Design the middle floor of a stacked, clear cell culture flask: 600,000 a year, three per flask. Datum: underside z = 0, rear y = 0, centreline x = 0. The outline is 120.5 mm wide to y = -130, then narrows to 63 mm at y = -181, with corner radii of 9, 5 and 10 mm. The rim below has a groove 1.3 mm inside the outline, 1 mm wide at its floor, 0.5 mm deep, with 5° sides; the next tray, with a matching tongue, closes this one at z = 12.1. Joints are welded ultrasonically. Ahead of y = -162 all layers share an open shaft for gas and pouring. Each floor offers 175 cm², within 10%, and holds 30 to 50 mL, even 3° out of level. Stood on its rear end, the flask must level the liquid between layers; tilted 45° toward -x, it must part it. It is irradiated and used at up to 40 °C.

Three openings do the work: a shaft, a port and a gap for gas. I mould the shelf in medical polystyrene, with a 2 mm floor and wall; core and cavity shut off through the shaft and the port.

The port lies against the +x wall, centred at y = -18 and 6 mm wide. Upright, 30 mL stands 26 mm above the rear wall and covers it. Tilted 45°, 50 mL forms a triangle with 100 mm legs and stays clear of it.

A 1.6 mm barrier closes the front of the floor. Its middle, 42.8 mm wide, and the port's collar reach z = 10.5, which is 8.5 mm above the floor. At 3° the 50 mL pool rises to 8.0 mm at most. The 1.6 mm left above them passes gas.

Below, a 0.7 mm tongue carries a 0.45 mm bead that melts into the groove's play. The rim above repeats the groove. The growth area is 171 cm².

CAD program (CadQuery, mm):

```python
"""Shelf."""

from math import radians, tan
import cadquery as cq

WIDTH = 120.5
LENGTH = 181
SIDE, NOSE = 130, 63  # length of the straight sides, width of the nose
REAR_R, SHOULDER_R, NOSE_R = 9, 5, 10
CORNERS = [(WIDTH / 2, 0), (-WIDTH / 2, 0), (-WIDTH / 2, -SIDE), (-NOSE / 2, -LENGTH), (NOSE / 2, -LENGTH), (WIDTH / 2, -SIDE)]
WALL, DRAFT, COVE = 2, 1, 1
PITCH = 12.1
MARK_Y, MARK_D, MARK_H = -156, 3, 0.2  # the gate's dimple under the floor
FLANGE, FLANGE_H = 0.5, 1.6  # how far it stands out from the wall, and its height
INNER, MID_WALL = FLANGE + WALL, FLANGE + WALL / 2
SEAM = 1.3  # from the outline in to the middle of the groove
GROOVE_W, GROOVE_H, TONGUE_W, BEAD_H = 1, 0.5, 0.7, 0.45  # the widths are at the groove's floor
SEAM_LEAN = tan(radians(5))  # the draft of both
GROOVE_MOUTH, TONGUE_ROOT = GROOVE_W + 2 * GROOVE_H * SEAM_LEAN, TONGUE_W + 4 * GROOVE_H * SEAM_LEAN
GROOVE = [(-GROOVE_MOUTH / 2, 0), (-GROOVE_W / 2, -GROOVE_H), (GROOVE_W / 2, -GROOVE_H), (GROOVE_MOUTH / 2, 0)]
TONGUE = [(-TONGUE_ROOT / 2, BEAD_H + GROOVE_H), (-TONGUE_W / 2, BEAD_H - GROOVE_H), (0, -GROOVE_H),
          (TONGUE_W / 2, BEAD_H - GROOVE_H), (TONGUE_ROOT / 2, BEAD_H + GROOVE_H)]
BARRIER_Y, BARRIER_T, BARRIER_H = -162, 1.6, 11.6  # it stops short of the floor above
WEIR_W, DAM_H = 46, 10.5  # the barrier's lowered middle passes gas, and its width is taken at PITCH; the port's collar is as high
SWEEP_L, SWEEP_H, SWEEP_R = 4, 1.4, 20  # the floor sweeps up to the barrier
PORT_Y, PORT_W, COLLAR_T = -18, 6, 1.5  # mixing port against the right wall
PORT_REACH = 5.5


def plan(inset=0, z=0):
    """The flask's outline at height z, drawn in by inset."""
    outline = cq.Wire.makePolygon([cq.Vector(x, y, 0) for x, y in CORNERS], close=True)
    for y, radius in ((0, REAR_R), (-SIDE, SHOULDER_R), (-LENGTH, NOSE_R)):
        outline = outline.fillet2D(radius, [v for v in outline.Vertices() if abs(v.Center().y - y) < 0.1])
    if inset:
        outline = outline.offset2D(-inset)[0]
    return cq.Workplane("XY", origin=(0, 0, z)).add(outline.moved(cq.Location(cq.Vector(0, 0, z)))).toPending()


def round_seam(section, z):
    """A tongue or groove all round the seam at height z."""
    return (
        cq.Workplane("YZ", origin=(0, SEAM - LENGTH, z))
        .polyline(section)
        .close()
        .sweep(plan(SEAM, z))
    )


def tray_wall():
    """One layer's wall, with its flange and groove."""
    return (
        plan(FLANGE, PITCH)
        .extrude(-PITCH, taper=DRAFT)
        .union(plan(0, PITCH).extrude(-FLANGE_H))
        .cut(plan(INNER, PITCH).extrude(-PITCH, taper=DRAFT))
        .cut(round_seam(GROOVE, PITCH))
    )


def growth_edges(tray):
    """Round the top of the floor, which has 171 cm2."""
    def is_floor(face):
        return WALL - 0.1 <= face.Center().z <= WALL + SWEEP_H and face.normalAt().z > 0.5

    floor = tray.faces().filter(is_floor).edges().vals()
    others = tray.faces().filter(lambda face: not is_floor(face)).edges().vals()
    return [edge for edge in floor if any(edge.isSame(other) for other in others)]


port = cq.Workplane("XY", origin=(WIDTH / 2 - INNER, PORT_Y, 0)).slot2D(2 * PORT_REACH, PORT_W)
collar = cq.Workplane("XY", origin=(WIDTH / 2 - INNER, PORT_Y, 0)).slot2D(
    2 * (PORT_REACH + COLLAR_T), PORT_W + 2 * COLLAR_T
)
back, lean = BARRIER_Y + BARRIER_T, BARRIER_H * tan(radians(DRAFT))

# Barrier, and the floor behind it; the shaft ahead stays open
shelf = (
    cq.Workplane("YZ")
    .polyline([(0, 0), (0, WALL), (back + SWEEP_L, WALL), (back, WALL + SWEEP_H), (back - lean, BARRIER_H),
               (BARRIER_Y + lean, BARRIER_H), (BARRIER_Y, 0)])
    .close()
    .extrude(WIDTH / 2, both=True)
    .edges(cq.selectors.NearestToPointSelector((0, back + SWEEP_L, WALL)))
    .fillet(SWEEP_R)
)
weir = (
    cq.Workplane("XZ", origin=(0, BARRIER_Y, 0))
    .polyline([(-WEIR_W / 2 + PITCH - DAM_H, DAM_H), (WEIR_W / 2 - PITCH + DAM_H, DAM_H),
               (WEIR_W / 2, PITCH), (-WEIR_W / 2, PITCH)])
    .close()
    .extrude(2 * BARRIER_T, both=True)
)
shelf = shelf.cut(weir)

# Mixing port, in a collar that keeps the pool on its shelf
shelf = (
    shelf.union(collar.extrude(DAM_H, taper=DRAFT))
    .cut(port.extrude(DAM_H, taper=-DRAFT))
    .intersect(plan(MID_WALL).extrude(PITCH))
    .union(tray_wall())
)
shelf = shelf.newObject(growth_edges(shelf)).fillet(COVE)
shelf = shelf.union(round_seam(TONGUE, -BEAD_H))
shelf = shelf.cut(cq.Workplane("XY", origin=(0, MARK_Y, 0)).circle(MARK_D / 2).extrude(MARK_H))

result = shelf
```
